- Blue forearm sleeve of a toy robot, between upper arm and hand.
- Datum: centre of the upper arm's flat lower face; z up along the forearm, y rearward.
- The hand's round stem, 13.6 mm across, runs down through the sleeve.
- The hand is a faceted ball of 14.6 mm radius centred at z -27. At 7 mm from the axis its surface is at z -14.4.
- The arm's front has an opening 8.8 mm wide, from its lower face up to z 5.65 and reaching forward from the axis.
- The sleeve must not turn or rattle, and is slipped on over the stem before the arm is closed.
- It carries no load but a child's grip.
- 200,000 a year, indoors.

Arm and hand already enclose the sleeve, so it needs no fastener. It ends at z -14.2, about 0.2 mm short of the ball, and begins at z -0.1, just below the arm.

To stop it turning, a clasp rises from its front edge to z 5.6 and enters the arm's opening. It slides in forward, as hand and sleeve are laid into the arm's front half from behind. The clasp is 8 mm wide at its tip and tapers out to 8.6 mm, which frees it from the mould and leaves 0.1 mm a side at its root.

The sleeve narrows from 19.8 to 17 mm outside, with a wall of about 1.5 mm. That leaves a gap round the stem, which four thin ribs inside fill to within 0.2 mm.

It is injection moulded in ABS and then lacquered blue. As a separate piece it can be coloured without masking the white arm.

The model, in build123d:

```python
"""Cuff. The blue forearm, with the clasp that keys it to the upper arm; z = 0 is the elbow."""

import math
from build123d import *

DRAFT = 0.7
CUFF_D, WRIST_D, CUFF_L, CUFF_WALL = 19.8, 17.0, 14.2, 1.5
CLASP_W, CLASP_Z, CLASP_Y = 8.8, (-3.2, 5.6), -9.2
STEM_D = 13.6


def tan(angle):
    return math.tan(math.radians(angle))


def cut(*solids):
    add(list(solids), mode=Mode.SUBTRACT)


def pin(d, tip, root, draft=DRAFT):
    """A boss or a cored hole: d across at its tip, wider toward its root."""
    way = Vector(root) - Vector(tip)
    plane = Plane(tip, z_dir=way)
    if not draft:
        return Solid.make_cylinder(d / 2, way.length, plane)
    return Solid.make_cone(d / 2, d / 2 + way.length * tan(draft), way.length, plane)


def faceted(rings):
    """A solid of flat faces through rings of corners."""
    sides = [(a[k - 1], a[k], b[k], b[k - 1]) for a, b in zip(rings, rings[1:]) for k in range(len(a))]
    return Solid(Shell([Face(Wire.make_polygon(corners)) for corners in (rings[0], *sides, rings[-1])])).fix()


def block(x, y, z, along=None, r=0.0, draft=DRAFT):
    """A rib, pad or pocket between pairs of coordinates. The pair of the axis named runs from tip to root; r rounds the corners along it."""
    k = "xyz".index(along or "z")
    w, u, v = ((x, y, z)[(k + i) % 3] for i in range(3))
    frame = (Plane.YZ, Plane.ZX, Plane.XY)[k]
    rings = []
    for at, g in ((w[0], 0), (w[1], abs(w[1] - w[0]) * tan(draft) * bool(along))):
        u0, u1, v0, v1 = min(u) - g, max(u) + g, min(v) - g, max(v) + g
        rings.append([frame.from_local_coords((a, b, at)) for a, b in ((u0, v0), (u1, v0), (u1, v1), (u0, v1))])
    solid = faceted(rings)
    return solid.fillet(r, [e for e in solid.edges() if abs(e.tangent_at().dot(frame.z_dir)) > 0.5]) if r else solid


def turned(profile, plane=Plane.XY):
    """A solid of revolution about the plane's z, from corners (r, z)."""
    face = Face(Wire.make_polygon([(r, 0, z) for r, z in profile]))
    return Solid.revolve(face, 360, Axis.Z).moved(plane.location)


top, half = -0.1, CLASP_W / 2 - 0.4
with BuildPart() as cuff:
    with BuildSketch(Plane.XZ) as wall:
        Polygon((0, top), (0, -CUFF_L), (WRIST_D / 2, -CUFF_L), (CUFF_D / 2 - 0.2, -5), (CUFF_D / 2, top), align=None)
        fillet(wall.vertices().filter_by(lambda v: v.X > 1 and v.Y < -1), 0.5)
    revolve(axis=Axis.Z)
    add(block((-half, half), (-11.0, -8.0), (CLASP_Z[0], top), "z", 0.5, 5))
    add(block((-half, half), (-10.9, CLASP_Y - 0.35), (CLASP_Z[1], top), "z", 0.5, 3))
    add([block((1.2 - half, half - 1.2), (-12.2, -10.4), (z, top), "z", 0.6, 4) for z in (CLASP_Z[0] + 1.1, CLASP_Z[1] - 1.1)])
    cut(turned([(0, 0), (CUFF_D / 2 - CUFF_WALL, 0), (CUFF_D / 2 - CUFF_WALL - 0.2, -5), (WRIST_D / 2 - CUFF_WALL, 0.6 - CUFF_L), (WRIST_D / 2 - CUFF_WALL, -CUFF_L - 1), (0, -CUFF_L - 1)]))
    centring = block((STEM_D / 2 + 0.2, CUFF_D / 2 - CUFF_WALL + 0.05), (-0.5, 0.5), (-0.6, 0.5 - CUFF_L), "z", draft=0.55) & pin(WRIST_D - 1.5, (0, 0, -CUFF_L), (0, 0, 0), 6)
    add([centring.rotate(Axis.Z, 45 + 90 * k) for k in range(4)])

result = cuff.part
```
